A laboratory machine has a hinged window whose top edge is held shut by a small magnetic catch under the cabinet's roof. This part carries the catch.

Datum: the centre of the catch's nose, in the plane against which the window's seal ends.
- The roof is 2 mm painted steel; its underside is 11 mm above the datum. No fastener may show on top of the roof.
- The catch body, 38 × 12 mm, sits behind the part. Two M3 screws from the front hold it, 14 mm to either side of the datum.
- Its nose, 14 wide and 7 high, must stand 3 mm in front of the datum plane, and is 5 mm long from the catch body's front.
- A sponge seal runs in front of the plane, from 5 mm above the datum up to the roof.
- Pull on the catch: 4 N, forward.
- Indoor use with solvent vapour; 250 a year.

With no fastener allowed through the roof, I weld the part to its underside before painting. A flat piece of 2 mm DC01 is enough: laser-cut, tumbled, and powder-coated with the cabinet. No bend is needed, because the weld edge is the top edge itself.

The nose is 5 mm long and must show 3 mm, which sets the sheet at 2 mm. A 15 × 8 mm window lets it through with 0.5 mm to spare on each side, and two 3.4 mm holes take the screws. A width of 42 mm leaves 5.3 mm of metal outside each hole. The lower edge is 8 mm below the datum, 4 mm under the window, with its corners rounded to 2 mm.

At the weld the pull gives 4 N × 11 mm = 44 N mm. Over 42 × 2²/6 = 28 mm³ that is 1.6 MPa, so stiffness and strength are no concern.

The part in CadQuery (millimetres):

```python
"""Catch tab. Hangs from the roof, and carries the catch for the window's top edge.

The origin is the machine's, on the bench under its front left corner, with X to the right, Y to the rear and Z up.
The brief's datum lies at TOP_CATCH, (284, 228, 624)."""

import cadquery as cq

HEIGHT = 637
SHEET = 2
CABINET_Y = (228, 470)
CATCH_PITCH, CATCH_TAB_W = 28, 42
TOP_CATCH = (284, CABINET_Y[0], 624)
ROOF_UNDER = HEIGHT - SHEET
CLEARANCE = 3.4  # for M3

x, y, low = TOP_CATCH[0], TOP_CATCH[1], TOP_CATCH[2] - 8
tab = (
    cq.Workplane("XY", origin=(x, y, low))
    .box(CATCH_TAB_W, SHEET, ROOF_UNDER - low, centered=(True, False, False))
    .edges("|Y").edges("<Z").fillet(2)
)

AT_TOP_CATCH = cq.Workplane("XZ", origin=TOP_CATCH)
window = AT_TOP_CATCH.placeSketch(cq.Sketch().rect(15, 8).vertices().fillet(1)).extrude(-SHEET)
# Clearance holes through the grip
holes = AT_TOP_CATCH.rarray(CATCH_PITCH, 1, 2, 1).circle(CLEARANCE / 2).extrude(-SHEET)

result = tab.cut(window).cut(holes)
```
